- Holds one liquid pump upright on the outside of a drone's plastic tank.
- Tank wall: nearly upright and flat, with four M6 threaded inserts in a rectangle 40 mm wide and 40 mm high. Datum: the middle of the lower pair.
- The inserts are set by hand in moulded plastic and can be 1.5 mm off from each other.
- Pump: 0.8 kg and 113 mm high, on a 78 mm square foot with two M5 threads 50 mm apart. From 47 mm above the foot its body is 92 mm across.
- The pump goes on last, so the wall screws must fit behind it.
- Hard landing: 3.5 g downward.
- Spray, rain and daily washing.
- Needed: 200 a year.

One bend is enough: a back on the wall and a shelf under the pump. At 200 a year this is laser-cut 5052, folded, tumbled and powder-coated.

The pump's centre stands 60 mm from the wall, so its 46 mm radius leaves 14 mm behind it. Plate, washer and screw head take about 8 mm of that. The shelf is 104 mm deep and lies 62 mm under the lower inserts.

The wall holes are 8 mm for M6 screws. That gives 2 mm of play between any two, more than the 1.5 mm of stray, and 18 mm washers cover the wide holes.

At 3.5 g the pump weighs 27 N. At 60 mm from the wall that is 1.6 N m, and 3 mm sheet, 92 mm wide, sees about 12 MPa at the bend.

The model, in build123d:

```python
"""Pump bracket. Its back lies on z = 0, y runs up it; the shelf stands out along z."""

from build123d import *

BRACKET_W, BRACKET_H, BRACKET_D, BRACKET_T, BRACKET_PITCH, PUMP_DROP, PUMP_OUT, PUMP_PITCH = 92, 118, 104, 3, 40, 62, 60, 50
BRACKET_HOLE = 8
ALONG_Y = (90, 0, 0)
CUT = Mode.SUBTRACT
BRACKET_SCREWS = [(x, y) for x in (-BRACKET_PITCH / 2, BRACKET_PITCH / 2) for y in (0, BRACKET_PITCH)]

with BuildPart() as part:
    with BuildSketch(Plane.YZ):
        with Locations((BRACKET_H - PUMP_DROP, BRACKET_D)):
            RectangleRounded(2 * BRACKET_H, 2 * BRACKET_D, 2 * BRACKET_T + 1)
            RectangleRounded(2 * (BRACKET_H - BRACKET_T), 2 * (BRACKET_D - BRACKET_T), BRACKET_T + 1, mode=CUT)
        with Locations((-PUMP_DROP, 0)):
            Rectangle(BRACKET_H, BRACKET_D, align=Align.MIN, mode=Mode.INTERSECT)
    extrude(amount=BRACKET_W / 2, both=True)
    with Locations(*BRACKET_SCREWS):
        Cylinder(BRACKET_HOLE / 2, 2 * BRACKET_T, mode=CUT)
    with Locations((-PUMP_PITCH / 2, -PUMP_DROP, PUMP_OUT), (PUMP_PITCH / 2, -PUMP_DROP, PUMP_OUT)):
        Cylinder(2.75, 2 * BRACKET_T, rotation=ALONG_Y, mode=CUT)

result = part.part
```
